This plate closes the connector box at a robot's base and carries everything that plugs in there; 400 a year. Datum: box centre line, y across, z above the floor; mm.

- Box rim: y ±125, z 7 to 149, corner radius 10; M6 screws at y ±99, z 17 and 139.
- Power connector, centre (−48, 72): opening 112 × 36, four M4 screws at 130 × 32.
- Signal connector, centre (72, 72): opening 65 × 36, four M4 screws at 83 × 32.
- Air fitting M16 at (33, 28); earth stud M6 at (12, 28).
- Circuit board inside on four pressed-in spacers Ø4.2, at y ±80, z 107 and 133.
- It takes the pull of heavy plugs, seals on a gasket to IP54, and is taken off to service the board. The gasket is solid NBR, 1 mm thick, squeezed to 0.8 on a rim 5 wide.

The plate needs only an outline, openings and small holes, so it is laser-cut from S235; the threads and the spacers' holes are then made in a jig. Those threads and holes are masked when the plate is painted.

It is 4 mm thick. That gives the connectors' M4 screws one full diameter of thread in the plate itself, so nobody has to hold nuts inside the box. It does not keep the plate flat on its gasket between screws almost 200 mm apart. To squeeze solid rubber by a fifth takes at least 0.8 MPa, or 4 N per mm of rim. The 47 mm strip below the power connector's opening then bows 0.3 mm, even with its ends held rigid, and the squeeze is only 0.2 mm.

So a solid gasket would be loose midway along the top and bottom, and the box would miss IP54. The gasket's designer is therefore asked for closed-cell sponge rubber 3 mm thick in its place, with a plain M6 washer, 1.6 mm thick, let into it round each rim screw as a stop; the box's rim is broad enough for it there. The sponge pushes back with about 0.15 MPa, or 0.75 N per mm of rim, so the plate bows less than 0.3 mm out of a squeeze of 1.4 mm, even if the strip's ends are free to tilt. The plate then stands 0.8 mm further out than on the solid gasket, and its M6 × 20 rim screws still reach over 13 mm into the box.

The outline follows the box's rim. The rim screws and the earth stud have 6.6 mm holes, and the air fitting passes a 16.4 mm hole and takes a nut behind. The connectors' openings have corners of 2 mm radius.

The board's spacers are pressed into 4.2 mm holes. The board then comes away with the plate and lies open to the fitter.

The model, in CadQuery:

```python
"""Plug plate, drawn lying flat: x here is the brief's y, and y here is the brief's z. The face toward the box is z = 0, and the plugs' side is z = 4."""

import cadquery as cq

CLEARANCE = {3: 3.4, 4: 4.5, 5: 5.5, 6: 6.6, 8: 9, 10: 11, 12: 13.5, 14: 15.5, 16: 17.5}


def oblong(u0, u1, v0, v1):
    return [(u0, v0), (u1, v0), (u1, v1), (u0, v1)]


class Connector:
    """A heavy-duty bulkhead housing with its inserts; its length lies along x."""

    def __init__(self, name, screws, cut_out, at, grams):
        self.name = name
        self.screws = screws
        self.cut_out = cut_out
        self.at = at  # on the plug plate
        self.grams = grams


POWER_CONNECTOR = Connector("size 24B, modules of 6 x 70 A, 3 x 40 A and 12 x 16 A, with two earth terminals", (130, 32), (112, 36), (-48, 72), 480)
SIGNAL_CONNECTOR = Connector("size 10B, three modules of 17 x 10 A", (83, 32), (65, 36), (72, 72), 210)
CONNECTORS = (POWER_CONNECTOR, SIGNAL_CONNECTOR)
BOX_HALF = 125

AIR_INLET = (33, 28)
BOX_LOW = 7
BOX_HIGH = 149
PLATE_THICK = 4
PLATE_SCREWS = oblong(-99, 99, 17, 139)
BOARD_AT = (0, 120)
BOARD_HOLES = oblong(-80, 80, -13, 13)
STANDOFF = (4.2, 10)
CONNECTOR_SPOTS = [(kind.at[0] + u * kind.screws[0] / 2, kind.at[1] + v * kind.screws[1] / 2) for kind in CONNECTORS for u, v in oblong(-1, 1, -1, 1)]
BOARD_SPOTS = [(BOARD_AT[0] + u, BOARD_AT[1] + v) for u, v in BOARD_HOLES]
EARTH_STUD = (12, 28)

plate = (
    cq.Workplane("XY")
    .center(0, (BOX_LOW + BOX_HIGH) / 2)
    .rect(2 * BOX_HALF, BOX_HIGH - BOX_LOW)
    .extrude(PLATE_THICK)
    .edges("|Z")
    .fillet(10)
)

for kind in CONNECTORS:
    window = cq.Workplane("XY").center(*kind.at).rect(*kind.cut_out).extrude(PLATE_THICK).edges("|Z").fillet(2)
    plate = plate.cut(window)

plate = (
    plate.faces(">Z")
    .workplane(origin=(0, 0, 0))
    .pushPoints(PLATE_SCREWS + [EARTH_STUD])
    .hole(CLEARANCE[6])
    .pushPoints([AIR_INLET])
    .hole(16.4)
    # connector screws
    .pushPoints(CONNECTOR_SPOTS)
    .hole(4)
    # standoffs
    .pushPoints(BOARD_SPOTS)
    .hole(STANDOFF[0])
)

result = plate
```
